Rocker pivots on a warehouse robot turn on fixed steel pins. This part stops a pin from wandering out or turning in its block. Measured from the pin's centre, on the block's outer face:
- the pin is 25 mm in diameter, and sticks out past the face;
- it has a slot across its lower side, 4.5 mm wide, starting 0.25 mm inside the block's face, with its flat 8.5 mm below the centre;
- the block has two M5 threads, 15 mm to either side and 19 mm below the centre;
- friction in the bushes may try to turn the pin with up to 12 N m; end thrust is taken elsewhere;
- the pin must come out for service without a press.

Yearly need: 600.

A flat plate that reaches into the pin's slot locks it both ways at once. At 4 mm thick it has 0.25 mm of play on each side of the slot. Its straight upper edge lies 8.75 mm below the pin's centre, 0.25 mm off the flat, and still reaches 3.7 mm into the pin.

When the pin tries to turn, an end of its flat presses on that edge about 9 mm off centre: 12 N m / 0.009 m = 1.3 kN. The nearer M5 screw takes about 1.1 kN of it, which is modest for its size.

The plate is 48 × 19.25 mm with 3 mm corners and two 5.5 mm holes. Nothing in it needs forming or threads, so it is laser-cut from S235, tumbled and zinc-plated. Two screws free the pin.

CAD program (build123d, mm):

```python
"""Keeper."""

import math
from build123d import *

KEEPER_PLAY = 0.25
KEEPER_T = 4
KEEPER_DROP = 19
KEEPER_PITCH = 30
PIN_FLAT = 8.5
CLEAR = {3: 3.4, 4: 4.5, 5: 5.5, 6: 6.6, 8: 9, 10: 11}
CUT = Mode.SUBTRACT


def grid(w, h, centre=(0, 0)):
    """Four points on a rectangle, or two where a side is 0."""
    return sorted({(centre[0] + a * w / 2, centre[1] + b * h / 2) for a in (-1, 1) for b in (-1, 1)})


def shape(corners, mode=Mode.ADD):
    """A polygon in the open sketch; a corner (x, y, r) is rounded."""
    points, runs = [Vector(*c[:2]) for c in corners], []
    for k, (corner, p) in enumerate(zip(corners, points)):
        a, b = (points[k - 1] - p).normalized(), (points[(k + 1) % len(points)] - p).normalized()
        r, half = corner[2] if len(corner) > 2 else 0, math.radians(a.get_angle(b)) / 2
        runs.append([p + a * (r / math.tan(half)), p + (a + b).normalized() * (r / math.sin(half) - r), p + b * (r / math.tan(half))] if r else [p])
    edges = []
    for run, following in zip(runs, runs[1:] + runs[:1]):
        if len(run) > 1:
            edges.append(Edge.make_three_point_arc(*run))
        if (run[-1] - following[0]).length > 1e-6:
            edges.append(Edge.make_line(run[-1], following[0]))
    add(Face(Wire(edges)), mode=mode)


def holes(spots, d, mode=CUT):
    with Locations(*spots):
        Circle(d / 2, mode=mode)


def window(x0, x1, y0, y1, r=0, mode=CUT):
    shape([(x0, y0, r), (x1, y0, r), (x1, y1, r), (x0, y1, r)], mode)


with BuildPart() as keeper:
    with BuildSketch():
        window(-24, 24, -KEEPER_DROP - 9, -PIN_FLAT - KEEPER_PLAY, 3, Mode.ADD)
        holes(grid(KEEPER_PITCH, 0, (0, -KEEPER_DROP)), CLEAR[5])
    extrude(amount=KEEPER_T)

result = keeper.part
```
